At the back of a sprayer's equipment frame, a pump shelf hangs from two upright posts, which also hold the spray booms.

- Datum: the top of the shelf's side rail, on the post's axis. The rail is 40 mm high, with a 9 mm hole on that axis.
- 40 mm square bars meet the inner face at 310 and 490 mm, and the front face at 155, 310 and 490 mm.
- A boom is held on the outer face at 490 mm, and at 157 or 315 mm depending on the side. A stiffening plate is held there at 40 and 100 mm.
- A steadying plate with a 9 mm hole lies on the post's top, 517 mm up.
- Joint heights must stay adjustable.
- Load: 25 kg, 140 mm behind the axis, times three for bumps.
- Outdoors, with spray chemicals.
- Ten a year.

Joints on several faces, at heights that must stay adjustable, call for a slot along each face. Stock 40 × 40 mm aluminium profile has that, matches the bars it meets, and is simply sawn to 517 mm.

The overhung shelf bends the post by 25 × 9.81 × 3 × 0.14 ≈ 103 N m. The profile's section modulus is about 5,900 mm³, slots deducted, so the stress is 17 MPa, a small part of what 6063-T6 takes.

Both ends of the core bore are tapped M8. The foot's thread is 32 mm deep, since the shelf hangs from it and aluminium threads want length. At the top 20 mm is enough to hold a plate. Anodising resists the spray chemicals.

The part in CadQuery (millimetres):

```python
"""Rear post."""

import cadquery as cq

BAR, SLOT_W, SLOT_LIP, SLOT_DEEP, BAR_BORE = 40, 8.2, 4.5, 12.2, 6.8  # 40 series, slot 8
SHELF_Z = 620
POST_TOP = 1157
POST_THREAD = 20
POST_FOOT_THREAD = 32
BAR_LENGTH = POST_TOP - SHELF_Z - BAR / 2


def frame_bar(length):
    """A length of profile along z, about its middle."""
    half, mouth = BAR / 2, SLOT_W / 2
    slot = [(mouth, half), (mouth, half - SLOT_LIP), (10, half - SLOT_LIP), (10, half - 6.8), (4.6, half - SLOT_DEEP)]
    groove = (
        cq.Workplane("XY")
        .polyline([*slot, *[(-u, v) for u, v in slot[::-1]]])
        .close()
        .extrude(length / 2, both=True)
    )
    voids = cq.Workplane("XY").rarray(29.5, 29.5, 2, 2).rect(5.5, 5.5).extrude(length / 2, both=True)

    bar = cq.Workplane("XY").box(BAR, BAR, length).edges("|Z").chamfer(1.5)
    for k in range(4):
        bar = bar.cut(groove.rotate((0, 0, 0), (0, 0, 1), 90 * k))
    bore = cq.Workplane("XY").circle(BAR_BORE / 2).extrude(length / 2, both=True)
    return bar.cut(voids).cut(bore)


half = BAR_LENGTH / 2
post = (
    frame_bar(BAR_LENGTH)
    .cut(cq.Workplane("XY", origin=(0, 0, half)).circle(8 / 2).extrude(-POST_THREAD))
    .cut(cq.Workplane("XY", origin=(0, 0, -half)).circle(8 / 2).extrude(POST_FOOT_THREAD))
)

result = post
```
